A counterbalance cylinder pulls on a robot's link arm through this pivot, with up to 52 kN across its axis. The arm has a fork, and its outer face is the datum. The outer cheek is 46.5 mm thick, then comes a 41 mm gap, and the inner cheek has a blind hole that reaches 119.5 mm from the datum; both holes are 35 mm across. In the gap sits a roller bearing of 35 mm bore, 36 mm wide, which takes all the turning as the arm swings through 135°. The datum face is milled 84 mm across, with two M8 threads 27 mm to either side of the axis. The pivot must come out for service from the outside; 600 a year.

Service from one side asks for a plain pin with a head. The shank is 34.95 mm across, so it slides by hand through cheeks and bearing, and 117.5 mm long, which leaves 2 mm at the bottom of the blind hole and gives 30 mm of hold in the inner cheek. A 1 mm chamfer at the tip finds the bearing.

If the cheeks carry at mid-depth, the pin spans 79 mm and 52 kN bends it with about 790 N m. That is 190 N/mm² in a 35 mm round, and shear is 30 N/mm² on the inner side, which carries a little more. Quenched and tempered 42CrMo4 has a wide margin for the jolts of an emergency stop.

The head is 72 mm across and 6 mm thick, turned in one piece with the shank. Two 9 mm holes take M8 screws, which keep the pin in and stop it from turning, so that the bearing does the turning.

A head with only the 9 mm holes would miss the need to come out for service: it lies flat on the cheek with nothing to pull by, and the blind hole lets nobody push from behind. So the head also has two M8 threads right through, 27 mm from the axis and a quarter turn from the 9 mm holes. M8 screws 20 mm long, turned into them against the cheek, lift the pin by 14 mm, and the hand draws it from there. The arm must be propped and the cylinder's pressure let off first.

The model, in CadQuery:

```python
"""Front pin."""

import cadquery as cq

LEAD_IN = 1  # chamfer at the mouth of every seat
PLAY = 0.05  # on the radius of what runs, and on the diameter of a spigot
METRIC = {3: (0.5, 5.5, 2.5, 3.4, 6.5), 4: (0.7, 7, 3, 4.5, 8), 5: (0.8, 8.5, 4, 5.5, 10), 6: (1, 10, 5, 6.6, 11), 8: (1.25, 13, 6, 9, 15),
          10: (1.5, 16, 8, 11, 18), 12: (1.75, 18, 10, 13.5, 20), 16: (2, 24, 14, 17.5, 26)}
BALANCE_Y = 217
PIN = 35
EYE_WIDTH = 35
PIN_PLATE = (72, 6)
PIN_HEAD_SCREWS = 27

EAR_Y = (BALANCE_Y - EYE_WIDTH / 2 - 3, BALANCE_Y + EYE_WIDTH / 2 + 3, 284)  # the fork for the rod's eye: its two cheeks, and its outer face
PIN_HEAD_SPOTS = [(0, side * PIN_HEAD_SCREWS) for side in (-1, 1)]
PIN_JACK_SPOTS = [(side * PIN_HEAD_SCREWS, 0) for side in (-1, 1)]  # threads for the screws that lift the pin off the cheek


def front_pin_profile():
    r, end, head = (PIN - PLAY) / 2, EAR_Y[0] - 30 - EAR_Y[2], PIN_PLATE[0] / 2
    return [(0, end), (r - LEAD_IN, end), (r, end + LEAD_IN), (r, 0), (head, 0), (head, PIN_PLATE[1] - LEAD_IN), (head - LEAD_IN, PIN_PLATE[1]), (0, PIN_PLATE[1])]


result = (
    cq.Workplane("XZ")
    .polyline(front_pin_profile())
    .close()
    .revolve(360, (0, 0), (0, 1))
    .faces(">Z")
    .workplane(origin=(0, 0, 0))
    .pushPoints(PIN_HEAD_SPOTS)
    .hole(METRIC[8][3])
    .faces(">Z")
    .workplane(origin=(0, 0, 0))
    .pushPoints(PIN_JACK_SPOTS)
    .hole(8)
)
```
